The hand unit of a bench instrument needs a foot that closes its hollow body from below and keeps it from tipping; 300 are needed a year. Measured from the centre, the body is 63 mm square, with M4 threads at ±26.5 mm both ways that take countersunk screws 16 mm long, 8 mm of it in the body. Four round rubber feet, 10 mm across and 3 mm high, are stuck underneath at ±33.5 mm. Dials on two sides come in to 43 mm from the centre and need free room for fingers beyond that. The complete unit weighs about 1.6 kg and must stand a 2 N sideways push 136 mm above the bench. It is used indoors, and hands rest on it.

The plate should put weight low down and spread the feet, so I make it of 8 mm mild steel, 82 mm square. That is about 0.41 kg, a quarter of the unit. Its edge lies 41 mm from the centre, 2 mm short of the dials at their innermost, and leaves 2.5 mm outside each foot.

The outline is cut from plate, with 4 mm corners. The top edge is then rounded to 1.5 mm on the mill, because hands rest on it, and the plate is painted against rust.

Four 4.5 mm holes at ±26.5 mm are countersunk from below to 9 mm, so the screw heads stay clear of the bench. The countersinks end 0.4 mm from the feet, which therefore stick to flat metal all round. With 8 mm of plate, a 16 mm screw leaves the 8 mm that the body's threads expect.

The part in CadQuery (millimetres):

```python
"""Base plate."""

import cadquery as cq

CLEARANCE = {1.6: 1.8, 2: 2.2, 2.5: 2.7, 3: 3.4, 4: 4.5}
SUNK_HEAD = {1.6: 3.6, 2: 4.4, 3: 6.72, 4: 8.96}  # the countersinks of ISO 7046 to M2, and of ISO 10642 above
BASE_W, BASE_T, BASE_R, SOFT_R = 82, 8, 4, 1.5
BASE_SCREW = 4
BASE_SCREW_AT = 26.5

base = (
    cq.Workplane("XY")
    .box(BASE_W, BASE_W, BASE_T, centered=(True, True, False))
    .edges("|Z")
    .fillet(BASE_R)
    .faces(">Z")
    .edges()
    .fillet(SOFT_R)
    .faces("<Z")
    .workplane(origin=(0, 0, 0))
    .rarray(2 * BASE_SCREW_AT, 2 * BASE_SCREW_AT, 2, 2)
    .cskHole(CLEARANCE[BASE_SCREW], SUNK_HEAD[BASE_SCREW], 90)
)

result = base
```
